When a robot finger's first joint bends, this link makes the second joint bend with it. It joins two parallel 2 mm steel pins whose axes are 48.7 mm apart, and must turn freely on both. It works inside a channel 6.6 mm wide. Measured from the first pin's axis, a 2 mm hinge pin lies 4.6 mm away; another lies 5.1 mm from the second pin's axis, and the link's centre line passes it at about 3.7 mm. With the finger fully curled, that line passes the first hinge pin at about 3.2 mm. With the motor stalled and the finger half curled, the link is pulled with about 75 N. Yearly need: 120, for dusty indoor use without lubrication.

Pull is the only real load, so the link is a flat bar with an eye at each end, printed solid in PETG and lying down: the layers then run from eye to eye.

The eyes are 4.4 mm across, which keeps them clear of the hinge pins beside them. The bar is 2.8 mm thick and passes the second hinge pin with 3.7 − 1 − 1.4 = 1.3 mm to spare. The first hinge pin comes closer, with the finger fully curled: 3.2 − 1 − 1.4 = 0.8 mm. At 6 mm, the eyes fill the channel but for 0.3 mm a side, so the channel guides the link.

The waist narrows to 4 mm: 75 N / (4 × 2.8 mm) = 6.7 MPa. The far end divides into two prongs, each 2 mm wide. Their eye walls are the weakest section: four of 2 × 1.18 mm, or about 8 MPa.

Both holes are drilled to 2.05 mm, because a printed hole isn't true enough to turn on a pin.

The part in OpenSCAD (millimetres):

```openscad
// Finger base link.

$fn = 96;
eps = 0.01;

RUNNING = 2.05;
PLAY = 0.3;
CHANNEL = 3.3;
EYE_R = 2.2;
LINK_W = 4;
LINK_H = 2.8;

segment = 49;
anchor = [4.6, 37];
crank = [5.1, 45];
pose = [1, 11];

// y, z of a point that lies so many degrees from a segment's axis toward its back.
function polar(r, degrees) = [r * sin(degrees), r * cos(degrees)];

function flexed(point, degrees) =
    let (c = cos(degrees), s = sin(degrees))
    [point[0] * c - point[1] * s, point[0] * s + point[1] * c];

// The link's anchor and crank pin in the segment that it runs through, at the angles of that segment's two hinges.
function link_ends(first, second) = [
    flexed(polar(anchor[0], anchor[1]), -first),
    flexed(polar(crank[0], -crank[1]), second) + [0, segment]
];

function link_length() =
    let (ends = link_ends(pose[0], pose[1]))
    norm(ends[1] - ends[0]);

length = link_length();
wide = CHANNEL - PLAY;

// A profile in y, z, extruded to both sides along x.
module prism_x(half) {
    rotate([90, 0, 90])
        linear_extrude(2 * half, center = true)
            children();
}

// A profile in x, z, extruded to both sides along y.
module prism_y(half) {
    rotate([90, 0, 0])
        linear_extrude(2 * half, center = true)
            children();
}

// A pin's hole through both cheeks, drilled in line.
module across(z, d, half) {
    translate([0, 0, z])
        rotate([0, 90, 0])
            cylinder(d = d, h = 2 * (half + eps), center = true);
}

module lead_in(z, d, half, size = 0.3) {
    for (side = [0, 1])
        mirror([side, 0, 0])
            translate([-half - eps, 0, z])
                rotate([0, 90, 0])
                    cylinder(r1 = d / 2 + size + eps, r2 = d / 2 - size, h = 2 * size + eps);
}

module rounded_bar(width, height) {
    hull()
        for (side = [-1, 1])
            translate([0, side * (height - width) / 2])
                circle(d = width);
}

module side_profile() {
    for (z = [0, length])
        translate([0, z])
            circle(EYE_R);
    translate([-LINK_H / 2, 0])
        square([LINK_H, length]);
}

module front_profile() {
    edge = [
        [wide, -3],
        [wide, EYE_R],
        [LINK_W / 2, EYE_R + 1.5],
        [LINK_W / 2, length * 0.48],
        [wide, length * 0.66],
        [wide, length + 3]
    ];
    polygon(concat(edge, [for (i = [len(edge) - 1 : -1 : 0]) [-edge[i][0], edge[i][1]]]));
}

difference() {
    intersection() {
        prism_x(wide + eps) side_profile();
        prism_y(3) front_profile();
    }
    prism_y(3)
        translate([0, length])
            rounded_bar(2, length * 0.66);
    for (z = [0, length]) {
        across(z, RUNNING, wide);
        lead_in(z, RUNNING, wide, 0.2);
    }
}
```
